Two 50 g calibration weights lie loose inside a balance, in slots that are open at the top. Something must keep them there when the balance is shipped, without touching them in use. The datum is the top of the frame's two ears and the line through their M3 holes.
- Holes 36 mm either side of the centre plane. Each ear is flat over a width of 11.5 mm and reaches 7 mm before and behind the line.
- The weights lie crosswise, 16 and 35 mm behind the line. Their bodies are 16 mm across, about 23 mm long, and their tops are 1.2 mm below the ears.
- The pan carrier, which must never be touched, stands 46 mm behind the line.
- Knocks of 20 g in the carton: 10 N up from each weight.
- The weights go in from above, before this part.
- 3,000 a year.

A flat plate across both ears closes the slots and leaves the weights 1.2 mm of air, so no bend or pad is needed. It is laser-cut from 1.5 mm aluminium 5052-H32 and goes on last, over the weights.

It measures 82 x 46 mm. The rear edge is 40 mm behind the screw line: 5 mm past the far weight's axis, so that weight cannot tip out, and 6 mm short of the carrier.

The weights push up 16 and 35 mm behind the screws, which alone hold the plate down. At 10 N each, that makes 510 N mm. Even if only the 23 mm of plate over the ears bends, less the two 3.4 mm holes, the stress is 510 / (16.2 x 1.5² / 6) = 84 MPa, about half of the 160 MPa that this alloy bears at least before it yields.

The holes are 3.4 mm for M3, and the corners are rounded to 3 mm.

The part in OpenSCAD (millimetres):

```openscad
// Weight keeper. z = 0 is the top of the ears; the line through their holes is at y = -84, and +y points to the rear.

$fn = 96;

eps = 0.01;

SIDES = [-1, 1];

SHEET = 1.5;
KEEPER_SCREWS = [for (s = SIDES) [s * 36, -84]];

// Holes, d across, from z0 up to z1.
module holes(points, d, z0, z1) {
    for (p = points)
        translate([p[0], p[1], z0 - eps])
            cylinder(d = d, h = z1 - z0 + 2 * eps);
}

module oblong(w, l, r, at = [0, 0]) {
    translate(at)
        offset(r = r)
            square([w - 2 * r, l - 2 * r], center = true);
}

difference() {
    linear_extrude(SHEET)
        oblong(82, 46, 3, [0, -67]);
    holes(KEEPER_SCREWS, 3.4, 0, SHEET);
}
```
